Needed: a cover for the encoder at the back of a servo motor, which also carries the encoder's socket. Stations run rearward from its seat on the motor's end shield; heights are from the shaft's axis.

- End shield: a spigot 65.9 across and 2 high; four M4 threads on a circle of 83, on the diagonals; an O-ring 70 x 2. The shield reaches 90 high, 1 in front of the seat.
- Encoder: 48 across from 7 to 37, its turning hub as far as 40, its feet 64 across near the seat.
- Socket, upright: flange 39.4 square and 3 thick, four M3 screws on a square of 30, a tail 28 across and 3 deep, 21 high in all. It must stay below 160.
- Gasket under it: 37 square, 1 thick, to be pressed to 0.8.
- Fifteen wires, 1 thick, need slack so that the cover can be drawn off rearward.
- At most 75 deep; IP54; 6,000 a year.

One die casting in A380 joins a round cup with a square tower, so the encoder and its socket share one sealed room. The main core forms the cup and a slide forms the cable way down through the tower.

The cup is 45 deep with a 3 mm end wall, which leaves 2 behind the turning hub. Its bore of 66 fits over the spigot with 0.1 of play. The flange, 96 across and 5 thick, holds four screws outside the O-ring's groove.

The tower's top is at 86, so the socket ends at 107, far below the limit. The room inside is about 34 square, enough for the wires to fold. A boss in each corner is tapped M3, 8 deep. The gasket lies in a seat 0.8 deep, so the socket stops on the metal rim with the rubber pressed by a fifth, and the same rim earths the socket.

The model, in FreeCAD:

```python
"""Encoder cover."""

import math
import FreeCAD as App
import Part
from FreeCAD import Vector

STOCK = 0.6
DRAFT = 1.0
LEAD_IN = 0.5
TAP_DRILL = {3: 2.5, 4: 3.3, 8: 6.8}
PITCH = {3: 0.5, 4: 0.7, 8: 1.25}
CLEAR = {3: 3.4, 4: 4.5, 8: 9.0}
DRILL_POINT = 140
ENCODER_SEAT_H = 2
ENCODER_SEAT_D = 66
COVER_D, COVER_L, COVER_WALL, COVER_FLANGE_D, COVER_FLANGE_T = 73, 45, 3, 96, 5
COVER_CIRCLE = 83
TOWER_TOP, TOWER_TAP = 86, 8
BOX = 40
BOX_CORNER = 3
BOX_WALL, BOX_BOSS_R = 3, 3.2
SOCKET_SCREWS = 30
GASKET_SEAT = 37.3
GASKET_SET = 0.8
CORD = 2
COVER_RING = 70
RING_GROOVE_W = 2.7
RING_GROOVE_DEPTH = 1.5


def polar(radius, angle):
    return radius * math.cos(math.radians(angle)), radius * math.sin(math.radians(angle))


def lean(height, angle):
    return height * math.tan(math.radians(angle))


COVER_POINTS = [polar(COVER_CIRCLE / 2, corner) for corner in (45, 135, 225, 315)]
SOCKET_POINTS = [(x * SOCKET_SCREWS / 2, y * SOCKET_SCREWS / 2) for x, y in ((1, 1), (-1, 1), (-1, -1), (1, -1))]


def outline(points):
    """A closed half section, in radius and station; a third number rounds that corner."""
    corners = [Vector(p[0], 0, p[1]) for p in points]
    pieces = []
    for i, (x, z, *radius) in enumerate(points):
        here = corners[i]
        if radius:
            back = (corners[i - 1] - here).normalize()
            ahead = (corners[(i + 1) % len(corners)] - here).normalize()
            half = back.getAngle(ahead) / 2
            reach = radius[0] / math.tan(half)
            middle = here + (back + ahead).normalize() * (radius[0] / math.sin(half) - radius[0])
            pieces.append((here + back * reach, middle, here + ahead * reach))
        else:
            pieces.append((here,))
    edges = []
    for i, piece in enumerate(pieces):
        if len(piece) == 3:
            edges.append(Part.Arc(*piece).toShape())
        edges.append(Part.LineSegment(piece[-1], pieces[(i + 1) % len(pieces)][0]).toShape())
    return Part.Face(Part.Wire(edges))


def turn(section):
    """A half section, revolved about Z."""
    return section.revolve(Vector(0, 0, 0), Vector(0, 0, 1), 360)


def band(inside, outside, start, end):
    """The half section of a plain ring, by its diameters."""
    return outline([(inside / 2, start), (outside / 2, start), (outside / 2, end), (inside / 2, end)])


def drilled_depth(size, tapped):
    return tapped + 2 * PITCH[size]


def tapped_hole(size, depth):
    """A blind metric hole along -Z: the thread, then the tap drill and its point."""
    r, floor = TAP_DRILL[size] / 2, -drilled_depth(size, depth)
    return turn(outline([(0, 0), (size / 2, 0), (size / 2, -depth), (r, -depth), (r, floor), (0, floor - lean(r, 90 - DRILL_POINT / 2))]))


def ring_groove(bore, face, way):
    middle = bore + CORD
    return band(middle - RING_GROOVE_W, middle + RING_GROOVE_W, face, face + way * RING_GROOVE_DEPTH)


def box_room(height, inset):
    """The outline of the room inside the tower, with a screw boss in each corner."""
    rounding, boss = 2 - inset, BOX_BOSS_R + inset
    wall = BOX / 2 - BOX_WALL - inset
    screw = SOCKET_SCREWS / 2
    near = screw - BOX_BOSS_R - 2  # centre of the rounding between wall and boss
    k = math.sqrt(0.5)
    quarter = [
        (wall, near),
        (screw + rounding * k, near + rounding * k),
        (screw, near + rounding),
        (screw - boss * k, screw - boss * k),
        (near + rounding, screw),
        (near + rounding * k, screw + rounding * k),
        (near, wall),
        (-near, wall),
    ]
    edges = []
    for c, s in ((1, 0), (0, 1), (-1, 0), (0, -1)):
        p = [Vector(u * c - v * s, height, BOX / 2 + u * s + v * c) for u, v in quarter]
        edges += [
            Part.Arc(p[0], p[1], p[2]).toShape(),
            Part.Arc(p[2], p[3], p[4]).toShape(),
            Part.Arc(p[4], p[5], p[6]).toShape(),
            Part.LineSegment(p[6], p[7]).toShape(),
        ]
    return Part.Wire(edges)


def gasket_room():
    """A gasket's seat, sunk inside a rim that sets its squeeze and earths metal to metal."""
    room = Part.makeBox(GASKET_SEAT, GASKET_SET, GASKET_SEAT,
                        Vector(-GASKET_SEAT / 2, TOWER_TOP - GASKET_SET, BOX / 2 - GASKET_SEAT / 2))
    corners = [e for e in room.Edges if e.BoundBox.XLength < 0.01 and e.BoundBox.ZLength < 0.01]
    return room.makeFillet((GASKET_SEAT - SOCKET_SCREWS) / 2, corners)


def cover_room():
    """The room round the encoder, which the die's core forms."""
    r, depth = ENCODER_SEAT_D / 2 - STOCK, COVER_L - COVER_WALL
    return turn(outline([(0, -STOCK), (r, -STOCK), (r - lean(depth, 1.5), depth, 3), (0, depth)]))


def tower_room():
    """The cable way through the tower, which a slide forms."""
    length = TOWER_TOP - 18
    top = TOWER_TOP + 2
    return Part.makeLoft([box_room(top, 0), box_room(top - length, lean(length, 1.3))], True, True)


def tower_section(station, inset):
    x, low, high = (BOX + 1) / 2 - inset, inset, TOWER_TOP + 1.2 - inset
    return Part.makePolygon([Vector(-x, low, station), Vector(x, low, station), Vector(x, high, station),
                             Vector(-x, high, station), Vector(-x, low, station)])


def cover_casting():
    r, flange = COVER_D / 2, COVER_FLANGE_D / 2
    tower = Part.makeLoft([tower_section(-STOCK, 0), tower_section(BOX, lean(BOX + STOCK, DRAFT))], True, True)
    tower = tower.makeFillet(BOX_CORNER, [e for e in tower.Edges if e.CenterOfMass.z > BOX - 1 and abs(e.CenterOfMass.x) > 1])
    body = turn(outline([(0, -STOCK), (flange, -STOCK), (flange - lean(COVER_FLANGE_T, 3), COVER_FLANGE_T, 1), (r, COVER_FLANGE_T, 1),
                         (r - lean(COVER_L - COVER_FLANGE_T, 1.5), COVER_L, 4), (0, COVER_L)]))
    casting = tower.fuse(body).removeSplitter()
    # where the tower meets the cover and the top of its flange
    joint = [e for e in casting.Edges
             if e.BoundBox.ZMin > COVER_FLANGE_T - 0.1 and e.BoundBox.YMin > 25 and e.BoundBox.YMax < 45]
    casting = casting.makeFillet(1, joint)
    return casting.cut(cover_room()).cut(tower_room())


r, depth = ENCODER_SEAT_D / 2, ENCODER_SEAT_H + 0.5
cover = cover_casting()
# machine the mounting face and the top of the tower
cover = cover.common(Part.makeBox(120, 60 + TOWER_TOP, 60, Vector(-60, -60, 0)))
cover = cover.cut(gasket_room())
cover = cover.cut(turn(outline([(0, 0), (r + LEAD_IN, 0), (r, LEAD_IN), (r, depth), (0, depth)])))
cover = cover.cut(turn(ring_groove(COVER_RING, 0, 1)))
for x, y in COVER_POINTS:
    cover = cover.cut(Part.makeCylinder(CLEAR[4] / 2, COVER_L, Vector(x, y, -1)))
for x, z in SOCKET_POINTS:
    hole = tapped_hole(3, TOWER_TAP)
    hole.Placement = App.Placement(Vector(x, TOWER_TOP, BOX / 2 + z), App.Rotation(Vector(1, 0, 0), -90))
    cover = cover.cut(hole)

result = cover.removeSplitter()
Part.show(result)
```
